One bar links the rocker of a circuit breaker's mechanism to the cranks of its three poles. Positions are (x, z) in mm from the middle pole's axis and the feet, with the breaker open. To close, the bar moves 21.6 to the left, dipping 1 on the way.
- Bushes, 14 outside, on the arms' pins: rocker (−97.2, 53); cranks (−299.2, 53), (40.8, 53), (380.8, 53). The arms leave a gap 26 wide.
- Each crank resists with 1,000 N.
- Opening spring: pulls right with 310 to 770 N at z 112, through a tab seated at x 130 to 136, z 100.
- Buffer: 25 mm stop face at x 395, centred on z 61.
- Pressed pins of 8: (158.8, 81.3) and (−244, 53).
- A 6 mm pin at (−372, 58) moves only along x; the bar must come up to it from below.
- Cover below, at z 36.
- 1,500 a year.

All interfaces lie in one plane, so a flat laser-cut plate does the job: S355, 8 mm thick, with reamed holes for bushes and pins, zinc-plated.

The body is 25 mm deep. The stretch right of the rocker pulls hardest, on two cranks and the spring: 2,770 N. Beside a 14 mm hole, 11 x 8 mm remain, so the stress is 31 MPa. Its lower edge is at z 40.5 and clears the cover even in the dip.

A horn rises to z 100 for the spring's tab and also holds the upper 8 mm pin. The spring's offset bends the bar beside it: 770 N x 59 mm x 211/340 on 833 mm³ gives 34 MPa, and the pull adds 5.

The right end is raised to z 73.5, level with the top of the buffer's face. At the left end a 6.25 mm slot, open at the top, takes the 6 mm pin as the bar is lifted in and lets the bar dip.

The model, in CadQuery:

```python
"""Drive bar, drawn flat: x is the brief's x, y is the brief's z, and the thickness runs along z."""

import cadquery as cq
from math import atan2, cos, degrees, dist, radians, sin, tan


def polar(r, angle, at=(0, 0)):
    return (at[0] + r * cos(radians(angle)), at[1] + r * sin(radians(angle)))


def bearing(a, b):
    return degrees(atan2(b[1] - a[1], b[0] - a[0]))


DOWEL_GRIP = 0.02
SLOT_PLAY = 0.25
PITCH = 340
POLES = (-PITCH, 0, PITCH)
BUFFER_Z = 61
GAP = 9
WIPE = 2
PIVOT_Z = 112
SHORT_ARM = 30
LONG_ARM = 60
TILT = bearing((0, 0), (SHORT_ARM, (GAP + WIPE) / 2))
BAR_BUSH_D = 14
ROCKER = (-108, PIVOT_Z)
CRANKS = [(x + SHORT_ARM, PIVOT_Z) for x in POLES]
BAR_PINS = [polar(LONG_ARM, 270 + TILT, p) for p in (*CRANKS, ROCKER)]
BAR_Z, BAR_TRAVEL = BAR_PINS[0][1], 2 * LONG_ARM * sin(radians(TILT))
BAR_W, BAR_T, BAR_END = 25, 8, 395
SPRING_TAB_X = 130
HORN_TOP = 100
BUFFER_THREAD = 25
GUIDE_AT = (9, 72)
PLUNGER_DROP = 14
PLUNGER_PIN_X = -372
PLUNGER_AT = (GUIDE_AT[0], GUIDE_AT[1] - PLUNGER_DROP)
POINTER = (148, 100)
POINTER_ANGLE = 120
FORK_PIN = (POINTER[0] + BAR_TRAVEL / 2, POINTER[1] + BAR_TRAVEL / 2 * tan(radians(POINTER_ANGLE)))
LOCKOUT_PIN = (-244, BAR_Z)


def outline(points, thickness):
    """A polygon plate; the third number of a point rounds that corner."""
    plate = cq.Workplane("XY").polyline([p[:2] for p in points]).close().extrude(thickness)
    for radius in sorted({p[2] for p in points}):
        corners = [p[:2] for p in points if p[2] == radius]
        plate = (
            plate.edges("|Z")
            .filter(lambda e: any(dist(c, (e.Center().x, e.Center().y)) < 1e-4 for c in corners))
            .fillet(radius)
        )
    return plate


low, top, head, x = BAR_Z - BAR_W / 2, BAR_Z + BAR_W / 2, BUFFER_Z + BUFFER_THREAD / 2, PLUNGER_PIN_X
bar = outline(
    [
        (x - 12, low, 4),
        (BAR_END, low, 2),
        (BAR_END, head, 2),
        (BAR_END - 10, head, 6),
        (BAR_END - 30, top, 6),
        (FORK_PIN[0] + 11, top, 6),
        (FORK_PIN[0] + 11, FORK_PIN[1] + 5, 6),
        (SPRING_TAB_X + 14, HORN_TOP, 4),
        (SPRING_TAB_X - 6, HORN_TOP, 2),
        (SPRING_TAB_X - 6, top, 6),
        (x - 12, top, 4),
    ],
    BAR_T,
)

slot_low, slot_high, slot_w = PLUNGER_AT[1] - 1, top + 5, 6 + SLOT_PLAY
slot = (
    cq.Workplane("XY")
    .pushPoints([(x, (slot_low + slot_high) / 2)])
    .slot2D(slot_high - slot_low + slot_w, slot_w, 90)
    .extrude(BAR_T)
)
pin_holes = cq.Workplane("XY").pushPoints(BAR_PINS).circle(BAR_BUSH_D / 2).extrude(BAR_T)
dowel_holes = (
    cq.Workplane("XY")
    .pushPoints([FORK_PIN, LOCKOUT_PIN])
    .circle((8 - DOWEL_GRIP) / 2)
    .extrude(BAR_T)
)

result = bar.cut(slot).cut(pin_holes).cut(dowel_holes)
```
